The mast carries a toy rover's mock cameras and folds at its foot.

Datum: the foot's pivot, with x along it to the rover's left, y rearward and z up.

- The bracket holds a fixed 2.5 mm pin between lugs 9.4 mm apart. Below the pin a well 5.4 mm wide in y is open to the bottom; behind the pin there is room down to z −6.3.
- The mast goes on from behind, by hand, and can be pulled off.
- It folds at least 90° forward and backward, and friction holds it at any angle.
- Folding forward, it passes between an aerial and a sensor: within 27 mm of the pivot, stay within 11 mm either side of the middle.
- The rover's height limit leaves 70 mm above the pivot.
- A knock from front or rear must not break it.
- The head should read as a camera unit from the front.

Mast and head are one ABS moulding, so there is no joint at the neck to work loose.

The foot is a U-shaped spring, 9 mm wide between the lugs. It opens forward and snaps on the pin from behind. A knock on the head from front or rear meets only the joint's friction, so it folds the mast. Flats squeeze the pin for friction, and a 1.5 mm back wall joins the two jaws.

A slim 4.4 mm rod with a 6.4 mm sleeve passes between aerial and sensor. The wide parts begin 36 mm up, beyond the 27 mm limit: a barrel 30 mm long, a 34 mm shelf and three blocks. The top is at 57 mm.

The mould parts on the mast's middle plane. Barrel, neck, sleeve and blocks are hollowed from behind, which keeps thick lumps out and leaves the front closed. A blade of the core forms the foot's lips through its back.

The model, in build123d:

```python
"""Mast."""

from functools import cache
from math import cos, pi, radians, tan
from build123d import *

DRAFT = 0.7
RIB = 1.2
BLEND = 0.4  # on the edges that show
SHUT_OFF = 3  # the slope of steel that shuts on steel
LEAD = 0.3
PIN_D = 2.5
PIN_GRIP, MOUTH, SLOT_W = 0.16, 1.88, 1.7  # the jaws are drawn free; the pin springs them apart by PIN_GRIP
CLIP_R = 2.4
CLIP_TOP = 1.5
LIP_Z = 0.95
FOOT_HALF = 4.5
MAST_D, SLEEVE_D, SLEEVE_Z, NECK_D, NECK_Z = 4.4, 6.4, (6, 19), 6.8, 33
BARREL_D, BARREL_L, BARREL_Z, BARREL_KNOB_L = 8.6, 30, 41.8, 2
RING_D, RING_W, RING_X = 10, 1.3, 11.3
LENS_X, LENS_D, WINDOW_X, WINDOW_W = -6, 7, 5.8, 4.6
SHELF_L, SHELF_W, SHELF_Z = 34, 10, (45.6, 47.7)
HEAD_W, HEAD_TOP, HEAD_DEEP, HEAD_RIB_PITCH = 15.6, 57, 4, 4
EYE_X, EYE_TOP, EYE_DEEP = (9.2, 15.8), 54.7, 3.7
FOOT_BACK = 6
FOOT_H = 4.7
FOOT_WALL = 1.5
FOOT_LIPS = 2.2
FOOT_CLIP = Rot(90, 0, 0) * Rot(0, 0, 90)
SIDE, FRONT = Plane.YZ, Plane.XZ  # SIDE: sketch in y, z and go along +x. FRONT: sketch in x, z and go along -y
CUT, KEEP = Mode.SUBTRACT, Mode.INTERSECT


def outline(points, r=0):
    """A polygon with its corners rounded."""
    points = list(points)
    if sum(a[0] * b[1] - a[1] * b[0] for a, b in zip(points, points[1:] + points[:1])) < 0:
        points.reverse()
    with BuildSketch() as sketch:
        Polygon(*points, align=None)
        if r:
            fillet(sketch.vertices(), r)
    return sketch.sketch


def rectangle(us, vs, r=0):
    return outline([(us[0], vs[0]), (us[1], vs[0]), (us[1], vs[1]), (us[0], vs[1])], r)


def both_sides(half):
    return [*half, *[(-x, y) for x, y in reversed(half)]]


def about(middle, width):
    return middle - width / 2, middle + width / 2


def hexagon(across_flats):
    with BuildSketch() as sketch:
        RegularPolygon(across_flats / 2, 6, major_radius=False)
    return sketch.sketch


def pad(sketch, span, draft=DRAFT, plane=Plane.XY, mode=Mode.ADD):
    """Extrudes a sketch from span[0] to span[1]; it narrows on the way by the draft."""
    rise = span[1] - span[0]
    solid = Solid.extrude(sketch.face(), (0, 0, rise))
    if draft:
        walls = [face for face in solid.faces() if abs(face.normal_at().Z) < 0.5]
        solid = solid.draft(walls, Plane.XY if rise > 0 else -Plane.XY, draft)
    add(solid.moved(plane.offset(span[0]).location), mode=mode)


def block(us, vs, span, r=0, **how):
    pad(rectangle(us, vs, r), span, **how)


def turned(profile, at=(0, 0), plane=Plane.XY, mode=Mode.ADD):
    """Revolves points (radius, height) about the plane's normal."""
    solid = revolve(outline(profile).moved(Plane.XZ.location), Axis.Z, mode=Mode.PRIVATE)
    add(solid.moved(plane.location * Pos(*at)), mode=mode)


def boss(d, span, at=(0, 0), draft=DRAFT, lead=0, **how):
    """A round boss, peg or hole of diameter d at span[0], with a lead-in chamfer at its end."""
    start, end = span
    r = d / 2 - abs(end - start) * tan(radians(draft))
    tip = [(r, end - lead * (1 if end > start else -1)), (r - lead, end)] if lead else [(r, end)]
    turned([(0, start), (d / 2, start), *tip, (0, end)], at, **how)


def disc(d, span, edge, at=(0, 0), plane=Plane.XY):
    """A cylinder with both edges rounded."""
    solid = Solid.make_cylinder(d / 2, abs(span[1] - span[0]), Plane((*at, min(span))))
    add(solid.fillet(edge, solid.edges().filter_by(GeomType.CIRCLE)).moved(plane.location))


def lip_zone(lips, half=3):
    """The middle of a clip, where it has lips and no floor. The mould's other half comes through here, so nothing is undercut."""
    flare = 9 * tan(radians(SHUT_OFF))
    with BuildPart() as zone:
        pad(outline(both_sides([(lips / 2 + flare, -9), (lips / 2 - flare / 3, 3)])), (-half, half), 0, SIDE)
    return zone.part


def clip_room(width, lips, slot, top=CLIP_TOP, back=SLOT_W / 2, front=SLOT_W / 2):
    """The room in a clip round the y axis, open upward. The pin lies in open seats at the ends, over a slot with a round floor;
    between them two flats squeeze it, so that a hinge stays where it is set, and the lips keep it in. The slot reaches from x = -back to x = front."""
    bore, lean, across = PIN_D / 2 + 0.03, tan(radians(DRAFT)), about(0, width + 1)
    with BuildSketch() as seat:
        Polygon(*both_sides([(bore, 0), (bore + top * lean, top + 0.1)]), align=None)
        Circle(bore)
        Polygon((slot * lean - back, -slot), (front - slot * lean, -slot), (front, 0), (-back, 0), align=None)
        fillet(seat.vertices().group_by(Axis.Y)[0], (front + back) / 2 - 0.15)
    with BuildSketch() as grip:
        flat = (PIN_D - PIN_GRIP) / 2
        Circle(bore)
        Rectangle(2 * flat, 2 * PIN_D, mode=KEEP)
        Polygon(*both_sides([(flat + 9 * lean, -9), (flat, -0.3), (flat, 0)]), align=None)
        Polygon(*both_sides([(MOUTH / 2, 0), (MOUTH / 2, LIP_Z + 0.1), (bore, top + 0.1)]), align=None)
    with BuildPart() as room:
        pad(seat.sketch, across, 0, FRONT)
        add(lip_zone(lips), mode=CUT)
        with BuildPart():
            pad(grip.sketch, across, 0, FRONT)
            add(lip_zone(lips), mode=KEEP)
    return room.part


def both_ways(sketch, deep, draft=DRAFT, edge=0):
    """Extrudes a front view to both sides of the parting plane y = 0, and rounds its front edge."""
    with BuildPart() as part:
        for end in (deep, -deep):
            pad(sketch, (0, end), draft, FRONT)
        if edge:
            fillet(part.edges().group_by(Axis.Y)[0], edge)
    add(part.part)


@cache
def make_mast():
    """Mast and camera head are one moulding, built round the pivot."""
    end, taper = BARREL_L / 2, FOOT_BACK * tan(radians(DRAFT))
    with BuildPart() as mast:
        # foot: a U-spring that opens to the front; a knock from front or rear only folds the mast
        with BuildSketch(SIDE) as foot:
            side_view = [(-CLIP_R, FOOT_H / 2 - 0.03), (0, FOOT_H / 2), (FOOT_BACK, FOOT_H / 2 - taper)]
            add(outline(side_view + [(y, -z) for y, z in reversed(side_view)]))
            corners = foot.vertices().group_by(Axis.X)
            fillet(corners[0], 1.2)
            fillet(corners[-1], 1)
        extrude(amount=FOOT_HALF, both=True)
        pad(outline(both_sides([(FOOT_HALF - taper, -FOOT_BACK), (FOOT_HALF, 0), (FOOT_HALF - taper, FOOT_BACK)])), (-FOOT_H, FOOT_H), 0, mode=KEEP)
        boss(MAST_D, (1.5, BARREL_Z), draft=0)
        add(clip_room(2 * FOOT_HALF, FOOT_LIPS, FOOT_BACK - FOOT_WALL, CLIP_R).moved(FOOT_CLIP), mode=CUT)
        low, high = SLEEVE_Z
        turned([(0, low), (SLEEVE_D / 2 - 0.4, low), (SLEEVE_D / 2, low + 0.4), (SLEEVE_D / 2, high - 0.4), (SLEEVE_D / 2 - 0.4, high), (0, high)])
        pad(hexagon(NECK_D * cos(pi / 6)), (NECK_Z, BARREL_Z), 0)
        # barrel with its rings, end knob and conduit
        disc(BARREL_D, (-end, end), 2 * BLEND, (0, BARREL_Z), SIDE)
        for x in (-RING_X, 0, RING_X):
            disc(RING_D, about(x, RING_W), BLEND, (0, BARREL_Z), SIDE)
        boss(5, (-end, -end - BARREL_KNOB_L), (0, BARREL_Z), 0, LEAD, plane=SIDE)
        under = BARREL_Z - BARREL_D / 2 - 1.3
        with BuildSketch(mode=Mode.PRIVATE) as conduit:
            Polygon((0, under), (end + 2, under), (end + 2, BARREL_Z + 0.5), (0, BARREL_Z + 0.5), align=None)
            fillet(conduit.vertices().group_by(Axis.X)[-1].sort_by(Axis.Y)[0], 3)
        both_ways(conduit.sketch, 0.9, edge=BLEND)
        boss(LENS_D, (0, 5.2), (LENS_X, BARREL_Z), lead=0.2, plane=FRONT)
        boss(LENS_D - 2, (5.2, 4.3), (LENS_X, BARREL_Z), plane=FRONT, mode=CUT)
        block(about(WINDOW_X, WINDOW_W), about(BARREL_Z, WINDOW_W), (5, 3.3), plane=FRONT, mode=CUT)
        # shelf, and the three blocks on it; they are open to the rear
        both_ways(rectangle(about(0, SHELF_L), SHELF_Z, 0.5), SHELF_W / 2, edge=0.3)
        foot, half = SHELF_Z[1] - 1, HEAD_W / 2
        head = lambda inset: outline(both_sides([(half - inset, foot + 0.9 * inset), (half - inset, HEAD_TOP - 1.8 - inset / 2), (half - 1.8 - inset / 2, HEAD_TOP - inset)]), 0.9 - inset / 2)
        both_ways(head(0), HEAD_DEEP, edge=0.5)
        pad(head(RIB), (-HEAD_DEEP, HEAD_DEEP - RIB), plane=FRONT, mode=CUT)
        for x in (-HEAD_RIB_PITCH, 0, HEAD_RIB_PITCH):
            with BuildPart() as rib:
                block(about(x, 1.9), (foot, HEAD_TOP - 4), (HEAD_DEEP - 0.1, HEAD_DEEP + 0.9), 0.6, draft=8, plane=FRONT)
                fillet(rib.edges().group_by(Axis.Y)[0], LEAD)
        for side in (1, -1):
            left, right = sorted(side * x for x in EYE_X)
            both_ways(rectangle((left, right), (foot, EYE_TOP), 0.9), EYE_DEEP, edge=0.5)
            block((left + 1.1, right - 1.1), (SHELF_Z[1] + 0.1, EYE_TOP - 1.1), (-EYE_DEEP, EYE_DEEP - RIB), plane=FRONT, mode=CUT)
        # barrel, neck and sleeve are cored from behind
        for xs in ((-end + RIB, -RING_X - 0.8), (-RING_X + 0.8, -0.8), (0.8, RING_X - 0.8), (RING_X + 0.8, end - RIB)):
            block(xs, about(BARREL_Z, 5.2), (-RING_D / 2, 2), 0.5, plane=FRONT, mode=CUT)
        for zs in ((low + RIB, high - RIB), (NECK_Z + RIB, BARREL_Z - 3.8)):
            block(about(0, 3), zs, (-SLEEVE_D, 1.3), 0.5, plane=FRONT, mode=CUT)
    return mast.part


result = make_mast()
```
